A relay's coil sits in the angle of an L-shaped iron yoke and must be insulated from it. Take as datum the core's axis where it meets the upright leg. The leg is 19 mm wide at its foot, which meets the deck 17.8 mm below; round the core it bulges to 24 mm. The top plate is 19 mm wide; its underside is 11.9 mm above and its free edge 18.2 mm forward, with an inside bend radius of 0.8 mm. The core, 6 mm across, and a locating pip of 2.4 mm, 8 mm below it, pass through to the leg. The coil's flanges have a radius of 11.6 mm, which leaves 0.3 mm under the plate. The rear flange, next to the leg, is moulded plastic, 2.35 mm thick at its rim. Two bare coil tags hang 11 to 14 mm below the axis, 1 mm from the iron. The coil runs hot on 24 V; contacts at 220 V are nearby. Yearly need: 300,000.

Only 0.3 mm is free between flange and top plate, too thin for a moulded wall. Polyester film of 0.2 mm fits, insulates far beyond these voltages and stands the coil's warmth. It is cut on a steel-rule die and folded warm.

One strip covers both faces. It is 19 mm wide, like the plate and the leg's foot, and starts 0.2 mm above the deck, so that it also lies behind the bare tags. Round the core the leg stands out up to 2.5 mm on each side of the film; there the rear flange's 2.35 mm of plastic keeps the winding off the iron. The fold follows the yoke's 0.8 mm inside radius, and the roof stops 0.2 mm short of the plate's free edge, out of the way of whatever moves there.

The core passes a 6.2 mm hole, which locates the film. The pip's hole is 3.2 mm, with more play, so that two holes do not fight each other. Between them 3.3 mm of film remains, enough to cut and handle without tearing.

The part in FreeCAD (millimetres):

```python
"""Yoke liner. Folded film between the yoke and the coil with its tags

Origin on the core's axis at the leg's inner face; y points up, z forward to the coil.
The constants in _Y and _Z are places in the whole relay, where z points up and y to the rear.
"""

import math

import FreeCAD as App
import Part
from FreeCAD import Vector

PLAY = 0.2
DECK_Z = 46.5
DECK_T = 2.5
DECK_TOP = DECK_Z + DECK_T
IRON = 1.5
IRON_BEND = 0.8
YOKE_HALF = 9.5
YOKE_Y = 12.2
HINGE_Y = -6
HINGE_Z = 80.2
CORE_Z = 66.8
CORE_D = 6
LINER_T = 0.2
PIP_D, PIP_DROP = 2.4, 8  # keys the bobbin to the yoke
LINER_ROOF = YOKE_Y - HINGE_Y - IRON_BEND - PLAY


def point(y, z):
    """A point of the side profile."""
    return Vector(-YOKE_HALF, y, z)


def bend(r):
    """A quarter arc about the fold, from the flat up to the roof."""
    c = r * math.cos(math.pi / 4)
    return Part.Arc(
        point(fold, IRON_BEND - r),
        point(fold + c, IRON_BEND - c),
        point(fold + r, IRON_BEND),
    ).toShape()


fold = HINGE_Z - CORE_Z - IRON - IRON_BEND
low = DECK_TOP + PLAY - CORE_Z
top = IRON_BEND + LINER_ROOF
outer = IRON_BEND
inner = IRON_BEND - LINER_T

profile = Part.Wire([
    Part.makeLine(point(low, 0), point(fold, 0)),
    bend(outer),
    Part.makeLine(point(fold + outer, IRON_BEND), point(fold + outer, top)),
    Part.makeLine(point(fold + outer, top), point(fold + inner, top)),
    Part.makeLine(point(fold + inner, top), point(fold + inner, IRON_BEND)),
    bend(inner),
    Part.makeLine(point(fold, LINER_T), point(low, LINER_T)),
    Part.makeLine(point(low, LINER_T), point(low, 0)),
])
liner = Part.Face(profile).extrude(Vector(2 * YOKE_HALF, 0, 0))

core_hole = Part.makeCylinder((CORE_D + PLAY) / 2, LINER_T + 2, Vector(0, 0, -1))
pip_hole = Part.makeCylinder(PIP_D / 2 + 2 * PLAY, LINER_T + 2, Vector(0, -PIP_DROP, -1))
liner = liner.cut(core_hole).cut(pip_hole)

result = liner
Part.show(result)
```
